Between the motor and the greased gear of a joint drive we need a wall that also carries the rotor's front bearing. There are 12 in each robot, 24 a year.

Datum: z along the axis, gear above, motor below.
- The housing has a 111 mm bore with a ledge at z = 8. The gear ring's pilot enters the same bore from above, down to z = 11, and can clamp the part.
- Bearing: sealed, 17 × 30 × 7, from z = −3.4 to 3.6, pushed in from below.
- The gear's input hub, 31.4 mm across, turns down to z = 5.6.
- The motor's windings reach up to z = 7. Inside the rotor there is a free space 68 mm across, down to z = −4.4.

The rotor turns at up to 1,600 rpm and weighs under 2 kg. At the joint's peak torque of 840 N m the gear also pulls it upward with about 420 N, which its front bearing passes to this part. Grease must not reach the motor.

There are only 3 mm between the housing's ledge and the gear ring, so the wall is a thin disc with its bearing hung below it, inside the hollow rotor. That uses space which is free anyway.

The disc is 111 mm less 0.02, and shares the gear ring's bore, so bearing and gear are centred by the same cut. It is 3.03 mm thick: 0.03 more than the gap, so the gear ring nips it and it needs no screws. Its underside clears the windings by 1 mm.

A 40 mm boss reaches down to z = −3.4, 1 mm above the rotor's shaft. Its seat is 0.01 mm under 30 to grip the bearing, which stops against a lip 26 mm inside. Above the lip a 33 mm recess clears the turning hub. Disc and sealed bearing together keep the grease in.

The gear's pull is the main load. Taken as a plate held at its rim, the disc sees 1.04 × 420 / 3.03² = 48 MPa where it meets the boss, about a fifth of the yield point of 6061-T6. So that alloy will do, turned in two chuckings.

The part in build123d (millimetres):

```python
"""Hip shield. Shares one bore with the circular spline's pilot, which nips it. With the rotor's sealed front bearing it closes the gear's grease room."""

import math
from dataclasses import dataclass
from build123d import *

EDGE = 0.5  # lead-in chamfers
PILOT_PLAY = 0.02  # off the pilots that centre the strain wave gears, h6 in H7
BALL_GRIP = 0.01
FRAME_Z = 44  # middle of the tubes above the hip axes
BOARD_T = 1.6
ARM = 12  # a fork's arm under its flange
HUB_FLANGE = 9
ROLLER_W = 13
RING_NIP = 0.03
CUP_WASHER_T = 3
SHIELD_T, WALL_T = 5, 6.5  # the shield's seat before the motor, and the wall behind it
MOTOR_PILOT = 2
BALL = (17, 30, 7)
BALL_BOSS = 40
STANDOFF_L = 22
PLUG_ENTRY = 14
BUS_SOCKET = (9, 18, 21)  # behind the inlet; its plug goes in from outside
INLET_L = 10.5
MOTOR_PLUG_L = 14
CODE_RING = (40, 48, 2)  # ring magnet of the output encoder
CODE_GAP = 1.9
SPLINE_DOWEL, DOWEL_END_ROOM = 30, 0.5
CUP_DOWEL = 24
CORE_D = 2.6
BRAKE_LEAD_D = 2
LOOM_BEND = 1.2


@dataclass(frozen=True)
class Drive:
    """One size of joint drive. z is its axis, with 0 midway between the fork's arms and the output at +z; the lugs point to -x."""

    name: str
    fork: float  # from the middle to an arm's inner face
    rear: float  # the motor housing's end
    rear_bore: float
    end: float  # the support bearing's outer face
    support: tuple  # that bearing: outside, width, balls
    cap_t: float
    cap_boss: tuple  # diameter, outer face
    cap_room: tuple  # diameter, floor
    cap_screws: tuple  # count, thread, length
    foot: float  # from the axis to the lugs' feet
    lugs: tuple  # the gear housing's and the motor housing's
    window: tuple  # through both lugs: from the axis, to, width
    anchor: tuple  # barrel nuts: from the axis, from the middle, diameter
    bolt: int
    bolt_z: tuple
    dowel: int
    dowel_y: float
    ring_boss: float
    m: int  # the screws through ring, gear housing and circular spline, and the dowels of both splines
    through: float  # those screws' length
    disc: float  # bright output flange
    disc_hole: float
    flange_pcd: float
    flange_m: int
    inner: tuple  # the flange's inner screws: circle, thread
    hub_bore: float  # takes the clamp disc's spigot from one end, and the flange's from the other
    stub_screws: int
    roller: tuple  # bore, outside
    seal: tuple
    spline: tuple  # strain wave set: outside, width, bolt circle, pitch diameter
    pilot: float  # the circular spline's, in the gear housing
    cup: tuple  # length, boss, bore, bolt circle, boss thickness, screws
    wave: tuple  # hub diameter, hub height
    stator: tuple  # outside, stack, end winding, inside, rotor's bore, bare rim
    shield_d: float  # and the circular spline's pilot in the motor housing
    brake: tuple  # outside, bolt circle
    board: tuple  # outside, bolt circle
    socket_r: float
    lead: tuple  # the motor's cores: x and y where they pass wall and board, diameter

    drum = property(lambda d: d.spline[0])  # the housings take the size of the circular spline between them
    face = property(lambda d: d.fork - HUB_FLANGE - 1)  # outer side of the crossed roller bearing
    roller_z = property(lambda d: d.face - ROLLER_W)
    seat = property(lambda d: d.lugs[0][0])
    front = property(lambda d: d.lugs[0][1])
    cup_z = property(lambda d: d.seat + d.cup[0])
    cup_low = property(lambda d: d.cup_z - d.cup[4])  # inner face of the flexspline's boss
    washer_z = property(lambda d: d.cup_low - CUP_WASHER_T)
    cup_dowel_depth = property(lambda d: d.washer_z + CUP_DOWEL + 2 * DOWEL_END_ROOM - d.roller_z)  # in the hub
    slot_depth = property(lambda d: (SPLINE_DOWEL - d.spline[1]) / 2 + DOWEL_END_ROOM)
    cup_room = property(lambda d: round(d.spline[3]) + 2)
    spline_z = property(lambda d: d.seat - d.spline[1])
    wave_z = property(lambda d: d.spline_z - d.wave[1])
    ball_z = property(lambda d: d.wave_z - 2 - BALL[2])
    stack_top = property(lambda d: d.spline_z - SHIELD_T - 1 - d.stator[2])
    stack_z = property(lambda d: d.stack_top - d.stator[1])
    rear_ball_top = property(lambda d: d.stack_z - 4.5)
    wall_top = property(lambda d: d.stack_z - d.stator[2] - 1)
    brake_z = property(lambda d: d.wall_top - WALL_T)
    board_z = property(lambda d: d.brake_z - STANDOFF_L)
    code_z = property(lambda d: d.board_z - BOARD_T - CODE_GAP - CODE_RING[2])
    inlet_z = property(lambda d: d.board_z + PLUG_ENTRY)
    inlet_r = property(lambda d: d.socket_r + BUS_SOCKET[0] / 2 + INLET_L)  # where the inlet plug's head seats
    lead_reach = property(lambda d: math.ceil(3.05 * LOOM_BEND * d.lead[2]))
    motor_plug = property(lambda d: (d.lead[0] - d.lead_reach - MOTOR_PLUG_L / 2, d.lead[1]))
    brake_lead_r = property(lambda d: d.brake[0] / 2 + 3.1 * BRAKE_LEAD_D)
    lip_z = property(lambda d: d.end + d.support[1] + 1)
    arm_z = property(lambda d: d.fork + ARM)


HIP = Drive(
    "Hip", fork=85, rear=-51, end=-69, foot=95, lugs=((30, 64), (-46, -1)), window=(69, 90, 34), anchor=(78, 32, 20),
    m=6, disc=94, disc_hole=20, flange_pcd=80, flange_m=6, inner=(40, 5), stub_screws=12, cap_screws=(12, 5, 16), cap_t=7, cap_boss=(110, -65),
    rear_bore=111, cap_room=(104, -62), bolt=10, bolt_z=(FRAME_Z, -14), dowel=8, dowel_y=52, ring_boss=106, through=75, hub_bore=26,
    roller=(70, 100), seal=(90, 100, 5), support=(72, 12, 6), spline=(135, 17, 120, 101.6), pilot=110, cup=(28.6, 64, 32, 50, 8.5, 10), wave=(31.4, 7.4),
    stator=(108, 19, 5.5, 81, 68, 2.5), shield_d=111, brake=(80, 72), board=(103, 92), socket_r=45.5, lead=(9, 45.5, CORE_D),
)


def chamfered(points, edge=EDGE):
    """A half section (radius, z) with its outside corners chamfered."""
    turn = math.copysign(1, sum(a[0] * b[1] - b[0] * a[1] for a, b in zip(points, points[1:] + points[:1])))
    out = []
    for a, b, c in zip(points[-1:] + points, points, points[1:] + points[:1]):
        square = abs((b[0] - a[0]) * (c[0] - b[0]) + (b[1] - a[1]) * (c[1] - b[1])) < 1e-6
        if b[0] and square and turn * ((b[0] - a[0]) * (c[1] - b[1]) - (b[1] - a[1]) * (c[0] - b[0])) > 0:
            size = edge if min(math.dist(a, b), math.dist(b, c)) > 2.5 * edge else 0.3
            out += [tuple(v + (w - v) * size / math.dist(b, p) for v, w in zip(b, p)) for p in (a, c)]
        else:
            out.append(b)
    return out


def half_section(points):
    with BuildSketch(Plane.XZ) as section:
        Polygon(*points, align=None)
    return section.sketch


def shield_section(d):
    rim, seat, hub, lip = (d.shield_d - PILOT_PLAY) / 2, (BALL[1] - BALL_GRIP) / 2, (round(d.wave[0]) + 2) / 2, d.ball_z + BALL[2]
    low, top = d.spline_z - SHIELD_T, d.spline_z - MOTOR_PILOT + RING_NIP
    return chamfered([(seat, d.ball_z), (BALL_BOSS / 2, d.ball_z), (BALL_BOSS / 2, low), (rim, low), (rim, top), (hub, top), (hub, d.wave_z - 0.7), (seat - 2, d.wave_z - 0.7), (seat - 2, lip), (seat, lip)], 0.3)


d = HIP

with BuildPart() as shield:
    revolve(half_section(shield_section(d)), Axis.Z)

result = shield.part
```
